A plastic depth wheel, 110 mm across, turns beside an 8 mm aluminium plate on a seed row, and this part is its axle. Taking the plate's inner face as datum, a steel sheet lies flat against that face and leaves no room for anything proud of it; the wheel's two 6000 bearings (10 mm bore, 8 mm wide) have their outermost faces at 14 and 32 mm, and the wheel must come off outward for cleaning. The plate can be bored to suit. Allow for 300 N upward at the wheel's middle together with 100 N sideways at its rim, in wet soil, and for twenty pieces a year.

With a sheet flat on the inner face, there is no space for a nut or a bolt head. The stub is therefore pressed through the plate from that side. Its 15 mm conical head sinks into a countersink, 0.1 mm below the face, and the sheet then shuts it in.

In the plate the shank is 12.04 mm, a press fit in a 12 mm bore. It keeps that size up to 14 mm and then steps down to 10 mm, and the step is the stop for the first bearing. A groove just beyond 32 mm takes a spring clip with 0.2 mm of play, so the wheel comes off without a spanner.

The step is the weakest place. 300 N acts 9 mm beyond it and 100 N at 55 mm radius: 8.2 Nm in all, or 84 MPa on a 10 mm section. Stainless 304 carries that and doesn't rust into the bearings. It is turned from bar.

The part in OpenSCAD (millimetres):

```openscad
// Wheel stub. Pressed through the plate; the steel sheet shuts its head in.
// z runs outward, and the plate's inner face lies at z = 17 (SHOE_HALF).

$fn = 96;

CLIP_GROOVE = 1.1;
WHEEL_Y = 40;
WHEEL_WEB = 18;
STUB_D = 12;
STUB_HEAD = 15;
SHOE_HALF = 17;

STUB_STEP = WHEEL_Y - WHEEL_WEB / 2;
CLIP_Y = WHEEL_Y + WHEEL_WEB / 2 + 0.2;

STUB_R = STUB_D / 2 + 0.02;
STEP_CHAMFER = 0.3;
END_R = 4.993;
END_CHAMFER = 0.6;
GROOVE_R = 4;

// The points [r, z] of the turned profile.
WHEEL_STUB = [
    [0, SHOE_HALF + 0.1],
    [STUB_HEAD / 2, SHOE_HALF + 0.1],
    [STUB_HEAD / 2, SHOE_HALF + 0.5],
    [STUB_R, SHOE_HALF + 0.5 + (STUB_HEAD - STUB_D) / 2],
    [STUB_R, STUB_STEP - STEP_CHAMFER],
    [STUB_R - STEP_CHAMFER, STUB_STEP],
    [END_R, STUB_STEP],
    [END_R, CLIP_Y],
    [GROOVE_R, CLIP_Y],
    [GROOVE_R, CLIP_Y + CLIP_GROOVE],
    [END_R, CLIP_Y + CLIP_GROOVE],
    [END_R, CLIP_Y + 4 - END_CHAMFER],
    [END_R - END_CHAMFER, CLIP_Y + 4],
    [0, CLIP_Y + 4]
];

rotate_extrude()
    polygon(WHEEL_STUB);
```
